This tub holds potting, a control board and four terminals on a relay's earthed base plate at 112 °C; the load terminals are soldered with it in place. With x right, y up and z forward from the plate's centre and underside, in mm, the plate is 19.6 x 60 x 2.5 with 2.5 holes at (-6, -19) and (6, 19), the ceramic on it is 16.8 x 31, and earthed M4 screws with 7 wide sleeves and 9 wide washers at (0, ±23.8) need screening up to z 22. Nuts 6 square and 4.5 high at (±5.2, ±37.8) take 1.6 N m under terminals seated at z 13.5 below and 14.3 above, with their faces at z 15.5. At y -30 the load terminals' arms span x ±5.4 to ±9.15, and the control terminals have 1.75 holes at (±7.28, 30). The 17 wide board sits at z 8.2, and the cover, 20.1 wide inside, brings barbs to (±9.35, ±31.8), z 12.1, and a T-shaped barrier 9.6 wide between the poles; 50,000 a year.

Soldering beside the housing and a plate at 112 °C call for glass-filled PPS, injection moulded in one piece. Two 2.35 mm pegs find the plate's holes, and a 17.2 x 33 mm window in the 1.2 mm floor clears the ceramic.

Round wells, with walls of 0.9 to 1.2 mm, rise to 22 mm and part the earthed screws from live copper. The washers overlap the 7.3 mm floor holes and trap the floor, while the sleeves carry the screws' force.

Each nut slides in a pocket 6.3 mm square but cannot turn; its grip at 1.6 N m needs a test. Ledges catch the nut when the screw is backed off. T-shaped grooves between the pockets take the cover's barrier and lengthen the surface path from pole to pole.

Posts and studs are heat-staked over the terminals, to keep the wires' pull off the solder. The program draws them staked; they are moulded straight, without lips or heads, the posts to z 17.1 and the studs to z 17.5. Four ribs carry the board, and the cover's barbs catch under a 1.2 mm deck.

CAD program (CadQuery, mm):

```python
"""Housing."""

import math
import cadquery as cq

WIDTH, MOUNT_PITCH = 22.5, 47.6  # the standard solid state relay's two M4 fixing holes
DRAFT, WALL, CLEAR = 0.5, 1.2, 0.3
MOUNTS = [(0, -MOUNT_PITCH / 2), (0, MOUNT_PITCH / 2)]
WELL_D, WELL_OD, WELL_JOINT = 9.4, 11.3, 22
POLE_X, POLE_Y = 5.2, 37.8
POLES = [(x, y) for y in (-POLE_Y, POLE_Y) for x in (-POLE_X, POLE_X)]  # L1, T1, A1, A2
BARB_X = 9.35
BARRIER_T, WIRE_STOP_Y, STOP_FOOT_W = 0.8, 32.1, 9.6
PLATE_L = 60
PLATE_T = 2.5
PEGS = [(-6, -19), (6, 19)]
PEG_D = 2.35
PEG_L = 1.8
BOARD_Z = 8.2
TERMINAL_FACE = 15.5
ARM = (5.4, BARB_X - 0.2)  # between the wire stop's foot and the barb's way in
LOAD_T = 2
CONTROL_T = 1.2
NUT_T = 4.5
NUT_POCKET = 6.3
NUT_PLAY = 0.2
NUT_LEDGE = 1.1
SCREW_L = 9
HEAD_RIM = 1.5
COLLAR_END = 22.4  # z at which the cover's collar stops the screw's head, with the clamp 4 open
NUT_REST = COLLAR_END - HEAD_RIM - SCREW_L - NUT_PLAY - NUT_T
HOUSING_W, HOUSING_L, HOUSING_TOP = 19.8, 85.8, TERMINAL_FACE - LOAD_T
BATH_W, BATH_L, WINDOW_L = 17.2, 57, 33
FLOOR_TOP, LEDGE_Z, POCKET_FLOOR = PLATE_T + WALL, HOUSING_TOP - WALL, 6.1
SLEEVE_D = 7
BLOCK_Y = 33.1
STAKE_Y, POST, POST_LIP = 30, (1.7, 2), (1, 1)  # beside a load terminal's arm; the lip's reach and height
STUD_X = sum(ARM) / 2
STUD_D = 1.6
STUD_HEAD = (2.7, 0.7)
RIB, RIB_Y = (2, 1), (-11, 14)
SEATS = [(0, TERMINAL_FACE - CONTROL_T), (180, HOUSING_TOP)]  # turn about Z, and the terminals' underside at that end


def level(z):
    return cq.Workplane("XY", origin=(0, 0, z))


def drafted_blocks(width, length, z, height, points, taper=DRAFT):
    """Sharp-cornered blocks that start at z and narrow by the taper along their height."""
    shrink = 2 * abs(height) * math.tan(math.radians(taper))
    block = (
        level(z)
        .rect(width, length)
        .workplane(offset=height)
        .rect(width - shrink, length - shrink)
        .loft()
        .val()
    )
    return cq.Workplane("XY").pushPoints(points).eachpoint(lambda loc: block.moved(loc))


def housing_bath():
    """The room for gel and resin, above the housing's floor."""
    outline = cq.Sketch().rect(BATH_W, BATH_L).vertices().fillet(1)
    return level(FLOOR_TOP).placeSketch(outline).extrude(HOUSING_TOP - FLOOR_TOP, taper=-DRAFT)


def housing_underside():
    """All that is open toward the rear: the base plate's seat round its pegs, the substrate's window, the hollows at the ends."""
    start, far = BATH_L / 2 + WALL, HOUSING_L / 2 - WALL
    hollow = (
        cq.Workplane("XY")
        .center(0, (start + far) / 2)
        .rect(BATH_W, far - start)
        .extrude(POCKET_FLOOR - WALL, taper=DRAFT)
        .faces(">Z")
        .edges(">Y")
        .fillet(WALL / 2)
    )
    near, side = STOP_FOOT_W / 2 + CLEAR + WALL, WIDTH / 2
    sides = (
        cq.Workplane("XY")
        .pushPoints([(x * (near + side) / 2, (start + BLOCK_Y) / 2) for x in (-1, 1)])
        .rect(side - near, BLOCK_Y - start)
        .extrude(LEDGE_Z, taper=DRAFT)
    )
    end = hollow.union(sides)
    pegs = (
        level(PLATE_T - PEG_L)
        .pushPoints(PEGS)
        .circle(PEG_D / 2 - PEG_L * math.tan(math.radians(2)))
        .extrude(PEG_L, taper=-2)
    )
    window = level(PLATE_T).rect(BATH_W, WINDOW_L).extrude(WALL)
    sleeves = level(PLATE_T).pushPoints(MOUNTS).circle((SLEEVE_D + CLEAR) / 2).extrude(WALL)
    return (
        end.union(end.rotate((0, 0, 0), (0, 0, 1), 180))
        .union(cq.Workplane("XY").rect(WIDTH, PLATE_L + 2 * CLEAR).extrude(PLATE_T))
        .cut(pegs)
        .union(window)
        .union(sleeves)
    )


def housing_stakes():
    """Posts and studs hold the terminals down close behind their screws, once they are heat-staked to lips and heads."""
    (wide, long), (reach, high), (head_d, head_h), edge = POST, POST_LIP, STUD_HEAD, ARM[0] - 0.1
    post_top = TERMINAL_FACE + high
    stud_top = TERMINAL_FACE + head_h
    studs = [(-STUD_X, STAKE_Y), (STUD_X, STAKE_Y)]
    posts = [(x * (edge - wide / 2), -STAKE_Y) for x in (-1, 1)]
    stakes = drafted_blocks(wide, long, post_top, HOUSING_TOP - post_top, posts, taper=-DRAFT)
    lips = (
        level(TERMINAL_FACE)
        .pushPoints([(-edge, -STAKE_Y), (edge, -STAKE_Y)])
        .rect(2 * reach, long)
        .extrude(high)
    )
    pins = level(HOUSING_TOP).pushPoints(studs).circle(STUD_D / 2).extrude(stud_top - HOUSING_TOP)
    shoulders = (
        level(HOUSING_TOP)
        .pushPoints(studs)
        .circle((STUD_D + 0.8) / 2)
        .extrude(SEATS[0][1] - HOUSING_TOP)
    )
    heads = level(TERMINAL_FACE).pushPoints(studs).circle(head_d / 2).extrude(head_h)
    return pins.union(shoulders).union(heads).union(stakes).union(lips)


def make_housing():
    outline = cq.Sketch().rect(HOUSING_W, HOUSING_L).vertices().fillet(1)
    housing = cq.Workplane("XY").placeSketch(outline).extrude(SEATS[0][1], taper=DRAFT)
    housing = housing.cut(
        level(HOUSING_TOP)
        .center(0, BLOCK_Y - HOUSING_L / 2)
        .rect(WIDTH, HOUSING_L)
        .extrude(LOAD_T)
    )
    housing = housing.cut(housing_bath())
    # Wells keep the earthed mounting screws from the live parts
    well_h = WELL_JOINT - FLOOR_TOP
    housing = housing.union(
        level(FLOOR_TOP)
        .pushPoints(MOUNTS)
        .circle(WELL_OD / 2 + well_h * math.tan(math.radians(DRAFT)))
        .extrude(well_h, taper=DRAFT)
    )
    housing = housing.cut(
        level(FLOOR_TOP)
        .pushPoints(MOUNTS)
        .circle(WELL_D / 2 - 0.1)
        .extrude(WELL_JOINT, taper=-DRAFT)
    )
    # Ribs carry the board
    ribs = [(x, y) for y in RIB_Y for x in (-BATH_W / 2, BATH_W / 2)]
    housing = housing.union(drafted_blocks(*RIB, BOARD_Z, FLOOR_TOP - BOARD_Z, ribs, taper=-DRAFT))
    housing = housing.union(housing_stakes())
    for turn, seat in SEATS:
        # Nut pockets; two ledges carry the nut when the screw is backed off
        depth = POCKET_FLOOR - seat
        cuts = [
            drafted_blocks(NUT_POCKET, NUT_POCKET, seat, NUT_REST - seat, POLES[2:]),
            drafted_blocks(NUT_POCKET, NUT_POCKET - 2 * NUT_LEDGE, seat, depth, POLES[2:]),
            # the groove for the cover's barrier and wire stop
            drafted_blocks(BARRIER_T + 2 * CLEAR, HOUSING_L / 2, seat, depth, [(0, WIRE_STOP_Y + HOUSING_L / 4)]),
            drafted_blocks(STOP_FOOT_W + 2 * CLEAR, WALL + 2 * CLEAR, seat, depth, [(0, WIRE_STOP_Y)]),
        ]
        for tool in cuts:
            housing = housing.cut(tool.rotate((0, 0, 0), (0, 0, 1), turn))
    return housing.cut(housing_underside())


result = make_housing()
```
